The part joins three planet wheels to the screw of a miniature actuator and turns with it at up to 9,600 rpm. Taking the wheels' front faces as z = 0, the screw ends in a hexagon 1.62 mm across flats, from z = 0.1 to 1.2, and a lock nut begins at z = 1.3. The wheels turn on hardened needle rollers, 0.8 mm in diameter and 2.8 mm long, equally spaced on a radius of 1.8 mm. A fixed gear with 5.8 mm between its tooth tips surrounds everything. At peak thrust the torque is at most 12 mN m. The drive is greased and works from -15 to 60 C. 1,500 a year are wanted.

There is 1.3 mm between wheels and lock nut, so the carrier is a plain disc 1.1 mm thick with 0.1 mm free on both sides. At 5.4 mm across it clears the fixed gear by 0.2 mm all round.

I turn it from 42CrMo4 bar. The three pin holes are reamed in a jig, since their positions decide how evenly the wheels share the load. They are 0.79 mm, so the 0.8 mm rollers are pressed in and need no heads or clips. Each roller takes 12 / (3 x 1.8) = 2.2 N, and 0.5 mm of steel remains outside each hole.

The centre is broached to a hexagon of 1.6 mm, a press fit on the screw. The hexagon carries the torque by its shape, while the press only stops the disc from sliding. The disc itself stays unhardened, because the wheels run on the hard rollers.

CAD program (build123d, mm):

```python
"""Planet carrier. Here z = 0 is its rear face, which lies 0.1 mm in front of the wheels' front faces."""

from build123d import *

MODULE = 0.12
SUN_TEETH = 10
PLANET_TEETH = 20
PLANETS = 3
PLANET_R = MODULE * (SUN_TEETH + PLANET_TEETH) / 2
CARRIER_D = 5.4
CARRIER_T = 1.1
CARRIER_HEX = 1.6
PIN_D = 0.8
PIN_HOLE = PIN_D - 0.01
CUT = Mode.SUBTRACT

with BuildPart() as carrier:
    with BuildSketch():
        Circle(CARRIER_D / 2)
        RegularPolygon(CARRIER_HEX / 2, 6, major_radius=False, rotation=30, mode=CUT)
        with PolarLocations(PLANET_R, PLANETS):
            Circle(PIN_HOLE / 2, mode=CUT)
    extrude(amount=CARRIER_T)

result = carrier.part
```
